Two linear actuators raise a mower's cutting head by pulling on a cross tube. Each actuator's eye sits between two equal lugs on that tube; this is the lug. Datum: the tube's axis.

Requirements:
- Tube: 30 mm outside diameter, steel, weldable.
- Actuator pin: 10 mm, with its axis 42 mm ahead of the tube's and 19 mm below it.
- The eye is 20 mm wide and 21 mm across, and needs 21 mm between the lugs.
- Pull: 2,500 N per actuator, shared by two lugs, at 46° to 53° to the line from pin to tube as the head moves.
- The pin turns a little at each lift, in dust and rain.
- Four per machine, 1,200 a year.

Each lug carries 1,250 N, mostly as bending where it leaves the tube. I cut it by laser from 5 mm S235. That needs no tool and welds to the tube without preheating.

The plate tapers from about 29 mm across at the pin to about 44 mm at the tube. At the tube's edge it is 39 mm deep. There 1,250 × sin 53° × 31 mm = 31 N m gives 24 MPa. In the pin's hole the pressure is 1,250 / (10 × 5) = 25 MPa. Both are low, which leaves room for jerks and for wear in the unbushed hole.

The tube passes through a 30.4 mm hole, so a weld can run all round it and take the twist. About 7 mm of plate remains outside the tube. The pin's hole is 10.2 mm, and all corners are rounded.

The part in CadQuery (millimetres):

```python
"""Cradle lug."""

import math
import cadquery as cq

CRADLE, CRADLE_D = (-70, 239), 30
RAM_FOOT = (-112, 220)
LUG_T = 5

# The side elevation, with its origin at the cradle and x along the line from the ram foot.
along = (CRADLE[0] - RAM_FOOT[0], 0, CRADLE[1] - RAM_FOOT[1])
reach = math.dist(RAM_FOOT, CRADLE)
elevation = cq.Plane(origin=(0, 0, 0), xDir=along, normal=(0, -1, 0))

lug = (
    cq.Workplane(elevation)
    .polyline([(-reach - 14, -12), (23, -26), (23, 26), (-reach - 14, 12)])
    .close()
    .extrude(LUG_T / 2, both=True)
)
lug = lug.edges("|Y").filter(lambda e: e.Center().x > 0).fillet(20)
lug = lug.edges("|Y").filter(lambda e: e.Center().x < -45).fillet(10)

holes = (
    cq.Workplane(elevation)
    .circle((CRADLE_D + 0.4) / 2)
    .moveTo(-reach, 0)
    .circle(10.2 / 2)
    .extrude(LUG_T, both=True)
)

result = lug.cut(holes)
```
